When a technician lifts the hood off our robot's belt drive, the belt must still be guarded from below. Design that lower guard; it stays on the machine.

It is held by the rear end face of the motor plate. On that face, x = 0 is the screw line, z = 0 the motor's axis, and y is measured forward from the face. M4 threads lie at z = 17, 6, -6 and -17. The lower two are yours; the upper two hold the hood, whose rear wall lies 1.5 mm behind the face and closes over your part. A slot in that wall, 7.6 mm wide, open at the bottom and ending at z = -2.5, passes over the heads of your screws.

The hood's inside runs from x = -78.5 to 88.5 and its lower edge is at z = -48. In front, a post fills x = -80 to -52 from y = 117 on, and the beam fills everything right of x = -52 from y = 77 on. The motor's underside is at z = -30, that of the 10 mm thick motor plate at z = -34. Nothing loads the guard but a hand or a dropped tool. 300 a year.

A single bent sheet reaches from the screws to the hood's lower edge: HC340LA, 1.5 mm, laser-cut, tumbled, bent once and powder-coated. The thickness is set by the 1.5 mm between the motor plate and the hood's rear wall.

The floor lies level with the hood's lower edge and is 166 mm wide, 0.5 mm clear of the hood on each side. Its front edge is stepped: behind the post it runs forward to y = 116, behind the beam to y = 76, so it stays 1 mm off both.

At the rear the sheet turns up. Across the full width the upstand is 15 mm high and stiffens the edge. In the middle a tongue 30 mm wide rises to 72 mm and carries four 4.5 mm holes. The lower two take the floor's own screws; the hood's screws pass through the upper two.

Alone, the tongue would be too weak for a hand: 50 N on the front edge behind the post would bend it with 50 x 116 = 5800 N mm, which is 516 MPa in its section of 30 x 1.5 mm (11.25 mm³), where DC01 yields at 280 MPa at most and HC340LA can yield from 340 MPa on. So the floor has another 4.5 mm hole at x = 0, y = 50. From below, an M4 x 20 screw goes through it and a 12.5 mm spacer, and 6 mm into the motor plate's underside. The motor plate's designer is asked for the thread there: M4, 7 mm deep, at x = 0, y = 50. The same push then bends the floor's full width of 166 mm over a lever of 66 mm, with about 53 MPa on average. Behind the post, though, only a strip 25 mm wide carries it, over a lever of 40 mm: 50 x 40 = 2000 N mm is 213 MPa in its section of 9.4 mm³, and DC01 can yield from 140 MPa on. That is why the sheet is HC340LA, which yields at 340 MPa at least.

The part in FreeCAD (millimetres):

```python
"""Hood floor, of HC340LA. Guards the belt from below; its tongue has two screws of its own in the motor plate, and a third holds the floor.

The origin is the hood's upper left rear corner, and y runs to the rear; the brief's zero point lies at (80, -3, -77).
"""

import math

import FreeCAD as App
import Part
from FreeCAD import Vector

PX = Vector(1, 0, 0)
PY = Vector(0, 1, 0)
PZ = Vector(0, 0, 1)
BOTH = (-1, 1)
CLEAR = {3: 3.4, 4: 4.5, 5: 5.5, 6: 6.6, 8: 9.0, 14: 15.5}
SHELL_T = 1.5
POST_W = 28
POST_D = 80
POST_Y = 195
BEAM_Z = 453
BEAM_CELL = 40
HOOD_X = (-310, -140)
HOOD_Y = (177, 355)
HOOD_Z = (405, 530)
HOOD_TONGUE = (30, 72)
HOOD_SCREWS_Y, HOOD_FLOOR_SCREWS_Y = (-17, -6), (6, 17)
UNDER_SCREW_Y = 50  # forward from the motor plate's rear face
CHANNEL_FLOOR = 8
BEAM_BACK = -CHANNEL_FLOOR - BEAM_CELL
OVERRUN = 3
BUFFER_L = 10
CARRIAGE_L = 72
Y_HOME = -BUFFER_L - OVERRUN - CARRIAGE_L / 2
MOTOR_PLATE_T = 10
HEAD_X = -157
X_HOME = Y_HOME
X_ORIGIN = (HEAD_X + X_HOME, POST_Y + POST_D / 2 - CHANNEL_FLOOR, BEAM_Z)
X_MOTOR_X = 19


def drilled(shape, d, depth, way, points):
    """Holes that enter at the points, in a face that looks along way."""
    return shape.cut([Part.makeCylinder(d / 2, depth, Vector(*p), way * -1) for p in points])


def slab(x, y, z):
    """A box, from and to in all three directions."""
    corner = Vector(min(x), min(y), min(z))
    return Part.makeBox(abs(x[1] - x[0]), abs(y[1] - y[0]), abs(z[1] - z[0]), corner)


def bent_section(x, depth, bottom, top, t):
    """A bent sheet seen along its bend, in the plane at x: a floor, and a wall up its rear edge."""
    radius = 2 * t
    y, z = -t - radius, bottom + radius  # the bend's centre

    def at(y, z):
        return Vector(x, y, z)

    def bend(r):
        k = r * math.sqrt(0.5)
        return Part.Arc(at(y, z - r), at(y + k, z - k), at(y + r, z)).toShape()

    inner = radius - t
    edges = [
        Part.makeLine(at(-depth, bottom), at(y, bottom)),
        bend(radius),
        Part.makeLine(at(-t, z), at(-t, top)),
        Part.makeLine(at(-t, top), at(-2 * t, top)),
        Part.makeLine(at(-2 * t, top), at(-2 * t, z)),
        bend(inner),
        Part.makeLine(at(y, bottom + t), at(-depth, bottom + t)),
        Part.makeLine(at(-depth, bottom + t), at(-depth, bottom)),
    ]
    return Part.Face(Part.Wire(edges))


HOOD_W, HOOD_H = (b - a for a, b in (HOOD_X, HOOD_Z))
HOOD_SCREW_X = X_ORIGIN[0] - X_MOTOR_X - MOTOR_PLATE_T / 2 - HOOD_X[0]
HOOD_SCREWS, HOOD_FLOOR_SCREWS = ([(HOOD_SCREW_X, BEAM_Z - y - HOOD_Z[1]) for y in row] for row in (HOOD_SCREWS_Y, HOOD_FLOOR_SCREWS_Y))
BEHIND_POST, BEHIND_BEAM = POST_Y + POST_D / 2 + 1, X_ORIGIN[1] - BEAM_BACK + 1

depth, margin, (tongue_w, tongue_h) = HOOD_Y[1] - BEHIND_POST, SHELL_T + 0.5, HOOD_TONGUE
floor = bent_section(margin, depth, -HOOD_H, tongue_h - HOOD_H, SHELL_T).extrude(PX * (HOOD_W - 2 * margin))
floor = floor.cut(slab((POST_W - 1, HOOD_W), (-depth, BEHIND_BEAM - HOOD_Y[1]), (-HOOD_H, 0)))
for i in BOTH:
    beside = slab((HOOD_SCREW_X + i * tongue_w / 2, HOOD_SCREW_X + i * HOOD_W), (-2 * SHELL_T, 0), (15 - HOOD_H, 0))
    beside = beside.makeFillet(4, [e for e in beside.Edges if e.BoundBox.YLength > SHELL_T])
    floor = floor.cut(beside)
floor = drilled(floor, CLEAR[4], SHELL_T, PY, [(x, -SHELL_T, z) for x, z in HOOD_SCREWS + HOOD_FLOOR_SCREWS])
# For the screw that goes through a spacer into the motor plate's underside
floor = drilled(floor, CLEAR[4], SHELL_T, PZ, [(HOOD_SCREW_X, -2 * SHELL_T - UNDER_SCREW_Y, SHELL_T - HOOD_H)])

result = floor.removeSplitter()
Part.show(result)
```
